This piece carries a wheel axle under the chassis of a toy tank. Two of them hold each axle, facing opposite ways, and there are four axles: 160,000 pieces a year.

Take the chassis underside as datum, at the point midway between two screw holes. The holes lie 5 mm apart in the direction of travel and take 2.3 mm tapping screws with 3.8 mm heads. The axle is a plain 2 mm steel pin that must turn freely. It runs crosswise, 6 mm below the underside, midway between the screws. The face that takes the axle's end thrust stands 3.9 mm to one side of the screw line; a turning hub runs 0.5 mm beyond it.

The worst load is 13 N from the axle, along the direction of travel. Nothing may hang lower than 12 mm below the chassis. Children fit it with a screwdriver; indoor use.

A right angle of 1 mm sheet does this job: the foot takes the screws, and the leg takes the axle. At 160,000 a year a progressive die pierces, notches and bends it from DC01 steel. The pieces are then tumbled, since burrs would cut a child's fingers, and zinc plated.

The 13 N acts in the plane of the leg, where the sheet is stiff. On a 2 mm axle in 1 mm of steel it gives 13 / (2 × 1) = 6.5 MPa of bearing pressure, low enough to run without a bush. The axle hole is 2.15 mm, which leaves play for free turning when two brackets are not quite in line.

The bracket is 10 mm wide, so the two 2.4 mm screw holes at 5 mm spacing keep 1.3 mm of metal outside them. The inner bend radius is 0.6 mm. The leg narrows toward its tip and ends 8.2 mm below the chassis, within the 12 allowed. The foot has the same outline.

CAD program (OpenSCAD, mm):

```openscad
// Axle bracket, drawn upside down: z = 0 is the chassis underside, and +z points down from it.
// The heel lies on the y axis, which is the direction of travel; the point midway between the screws is at x = 3.9.
// The foot runs along x on z = 0, the leg stands up.

$fn = 96;
eps = 0.01;

GRID = 5;
BRACKET_T = 1;
BRACKET_W = 10;
BRACKET_BEND = 0.6;
BRACKET_PAIR = 3.9;      // holes, from the heel
BRACKET_TIP_HOLE = 6;
BRACKET_END = 2.2;
BRACKET_HOLE = 2.4;
BRACKET_CORNER = 1;
AXLE_HOLE = 2.15;

root = BRACKET_T + BRACKET_BEND;
reach = BRACKET_TIP_HOLE + BRACKET_END;

// Outline of one leg, measured from the heel along x; it starts behind the heel, so only the far corners are rounded.
module bracket_leg() {
    shoulder = BRACKET_PAIR + 1.4;
    half = BRACKET_W / 2;
    offset(r = BRACKET_CORNER) offset(delta = -BRACKET_CORNER)
        polygon([[-root, -half], [shoulder, -half], [reach, -1.4],
                 [reach, 1.4], [shoulder, half], [-root, half]]);
}

module leg_prism() {
    translate([0, 0, -eps])
        linear_extrude(reach + 2 * eps) bracket_leg();
}

// Square with its corner at the origin rounded
module heel(r, size) {
    hull() {
        translate([r, r]) circle(r);
        polygon([[r, 0], [size, 0], [size, size], [0, size], [0, r]]);
    }
}

// Side view of the bent sheet, longer than both legs
module bent_sheet() {
    difference() {
        heel(root, reach + 1);
        translate([BRACKET_T, BRACKET_T]) heel(BRACKET_BEND, reach + 1);
    }
}

module bracket() {
    difference() {
        intersection() {
            rotate([90, 0, 0])
                linear_extrude(BRACKET_W + 2 * eps, center = true) bent_sheet();
            leg_prism();                       // foot
            mirror([1, 0, -1]) leg_prism();    // leg, with x and z swapped
        }
        for (y = [-GRID / 2, GRID / 2])
            translate([BRACKET_PAIR, y, -eps])
                cylinder(d = BRACKET_HOLE, h = BRACKET_T + 2 * eps);
        translate([-eps, 0, BRACKET_TIP_HOLE]) rotate([0, 90, 0])
            cylinder(d = AXLE_HOLE, h = BRACKET_T + 2 * eps);
    }
}

bracket();
```
